Guides the wires through the middle of a robot joint and carries the joint's position ring at its far end. Measured in mm from the output end:

- 0–8: held in an aluminium output flange, which can run 50 K warmer than the tube; no other fixing
- 10.5–15.5: lip seal against gear grease, running on 32, free lip 31.4. The seal turns with the motor shaft, at up to 3,220 rpm. The tube enters it far end first and must not scratch it
- 16–165: inside a motor shaft, bore 32, at up to 3,220 rpm
- 168.5–173.5: position ring, bore 30, widening to 31 over the 1 mm nearest the output, pressed on against a stop
- 174–178: ball bearing, bore 30, slid on from the far end

Inside, a finished plug of 18 × 9 must pass with room for other wires. The tube itself turns at 20 rpm at most. 600 a year.

A thin wall between moving wires and a fast shaft should be steel: drawn 42CrMo4 tube, turned, with a hardened seal land and ground ends. The bore is 26 mm, the length 180 mm.

The outside has three diameters, rising toward the output. It is 30 mm for bearing and ring, 31 mm along the body and 32 mm at flange and seal. So all that enters the seal first is thinner than its free lip, and a cone 1.5 mm long then opens the lip at about 18°. The body clears the motor shaft by 0.5 mm.

The seal's lip rubs on the tube at π × 0.032 × 3,220 / 60 = 5.4 m/s. Above 4 m/s its land should have 55 HRC, and 42CrMo4 has only about 30 even when quenched and tempered, so the lip would wear a groove and let grease through to the wires. The 32 mm land is therefore induction-hardened to at least 55 HRC, and then ground; the hard layer is still at least 0.3 mm deep after grinding.

A second, 1 mm cone between 30 and 31 mm is the position ring's stop.

The tube is pressed into the flange with 0.06 mm of interference. At 50 K the aluminium bore grows by 23 × 10⁻⁶ × 32 × 50 = 0.037 mm, so the tube still grips.

The model, in FreeCAD:

```python
"""Large cable tube."""

import FreeCAD as App
import Part
from FreeCAD import Vector

# z is the axis, 0 at the housing's nose and positive toward the output
collar = 8              # lengths along the axis, from the nose inward
spline = 24
race = 29
brim = 4
web = 6
stack = 40
winding = 8
tube_d = 30
tube_bore = 26
plate = 6
brake = 20

TAIL_W = 4                                  # 6706 and 6704
PCB = 1.6
ENCODER_W = 5
READER_POST = 7
READER_GAP = 0.9
SEAL_CONE, RING_CONE = 1.5, 1               # lengths of the cable tube's two cones

z_spline = -collar
z_race = z_spline - spline
z_brim = z_race - race
z_flange = z_brim - brim
z_web = z_flange - web
z_tip = z_spline - 8                        # the rotor shaft's nose
z_stack = z_web - 2 - winding
z_case = z_stack - stack - winding - 4
z_plate = z_case - plate
z_brake = z_plate - brake
z_ring = z_brake - READER_POST - PCB - READER_GAP       # front face of the output encoder ring
z_cup = z_ring - ENCODER_W - 0.5                        # front face of the cable tube's bearing
z_tail = z_cup - TAIL_W - 2
land_d = tube_d + 2                         # the cable tube under its seal


def turn(profile):
    """Revolves (diameter, z) corners about z."""
    points = [Vector(d / 2, 0, z) for d, z in profile]
    face = Part.Face(Part.makePolygon(points + points[:1]))
    return face.revolve(Vector(0, 0, 0), Vector(0, 0, 1), 360)


def cable_tube_profile():
    """Ground at both ends: for the flange and the lip seal, and for the encoder ring and the bearing.
    All that goes through the seal first is thinner than the free lip, and a flat cone opens that onto its land.
    The land is induction-hardened to at least 55 HRC before it is ground, 0.3 deep when finished."""
    d, land, body = tube_d, z_tip + SEAL_CONE, tube_d + 1
    bevel = 0.4
    return [
        (tube_bore, -bevel), (tube_bore + 2 * bevel, 0),
        (land_d - 2 * bevel, 0), (land_d, -bevel),
        (land_d, land), (body, z_tip),
        (body, z_ring), (d, z_ring - RING_CONE),
        (d, z_tail + bevel), (d - 2 * bevel, z_tail),
        (tube_bore + 2 * bevel, z_tail), (tube_bore, z_tail + bevel),
    ]


profile = cable_tube_profile()

result = turn(profile)
Part.show(result)
```
